Two of these hold a charging connector in its outdoor holster, one on each side; 40,000 a year.

Measure from the holster's axis and the face on which the part is seated.

1. The connector slides straight in and stops with its tip 1 mm above the seat. Its side wall is 29.8 mm from the axis, with an 8 mm square window centred 25.2 mm above the seat.
2. The tip's rim covers 26 to 29.5 mm from the axis and has a 1 mm chamfer outside.
3. The seat has a blind hole for a 2.9 mm tapping screw, 21 mm from the axis.
4. The channel is 7.8 mm wide at the seat and ends 34.4 mm from the axis.
5. A straight pull of 10 to 45 N on the connector must release both sides together, and pushing in must need no second action.
6. 10,000 cycles, wet, -25 to 40 °C.

Only 1 mm lies free under the connector's rim, and the part must flex 2 mm for 10,000 wet cycles. That points to thin stainless spring strip, stamped and bent: 301, 0.8 × 7 mm.

A flat foot takes the screw. The strip then turns up into an arm 31.4 mm from the axis, clear of the connector. Near the top a hump comes in to 27.7 mm, so it drops 2 mm into the window. Its tip leans back at 40° to lead the connector in, and its lower flank leans 50° to let it out.

As a cantilever 24 mm long the arm gives 3 × 190,000 × 0.30 / 24³ = 12 N/mm, or 25 N at 2 mm. Bending stress is 25 × 24 / 0.75 = 800 MPa, so the strip must be bought fully hard. Because the hump is round, its slope eases as the force grows. I estimate 26 N to release the pair, to be tested.

All bends have a 3.2 mm inside radius, four thicknesses, so hard strip does not crack.

CAD program (CadQuery, mm):

```python
"""Catch spring."""

import math

import cadquery as cq

SMALL_CLEAR = 3.2
CATCH_T = 0.8
CATCH_W = 7
CATCH_R = 3.2
CATCH_RAMP = 50
CATCH_LEAD_IN = 40
CATCH_FLATS, CATCH_Y, CATCH_SCREW_Y = (12, 14.6, 0.9, 2.2), 31.4, 21  # foot, arm, ramp, lead-in


def strip(start, heading, flats, bends, radius, thickness, width):
    """A bent strip, along its middle line in the y-z plane: flats, with a bend between each two."""
    y, z = start
    h = math.radians(heading)
    left, right = [], []

    def station(y, z, h):
        dy, dz = -math.sin(h) * thickness / 2, math.cos(h) * thickness / 2
        left.append((y + dy, z + dz))
        right.append((y - dy, z - dz))

    station(y, z, h)
    y, z = y + flats[0] * math.cos(h), z + flats[0] * math.sin(h)
    station(y, z, h)
    for flat, angle in zip(flats[1:], bends):
        r = math.copysign(radius + thickness / 2, angle)
        for _ in range(2):  # middle and end of the bend
            turned = h + math.radians(angle / 2)
            y += r * (math.sin(turned) - math.sin(h))
            z += r * (math.cos(h) - math.cos(turned))
            h = turned
            station(y, z, h)
        y, z = y + flat * math.cos(h), z + flat * math.sin(h)
        station(y, z, h)

    # out along one side, back along the other
    back = right[::-1]
    outline = cq.Workplane("YZ").moveTo(*left[0]).lineTo(*left[1])
    for mid, end, far in zip(left[2::3], left[3::3], left[4::3]):
        outline = outline.threePointArc(mid, end).lineTo(*far)
    outline = outline.lineTo(*back[0]).lineTo(*back[1])
    for mid, end, far in zip(back[2::3], back[3::3], back[4::3]):
        outline = outline.threePointArc(mid, end).lineTo(*far)
    return outline.close().extrude(width / 2, both=True)


CATCH_BENDS = (90, CATCH_RAMP, -CATCH_RAMP - CATCH_LEAD_IN)
CATCH_START = CATCH_Y - CATCH_R - CATCH_T / 2 - CATCH_FLATS[0]

catch = strip((CATCH_START, CATCH_T / 2), 0, CATCH_FLATS, CATCH_BENDS, CATCH_R, CATCH_T, CATCH_W)
catch = catch.cut(
    cq.Workplane("XY").center(0, CATCH_SCREW_Y).circle(SMALL_CLEAR / 2).extrude(CATCH_T)
)

result = catch
```
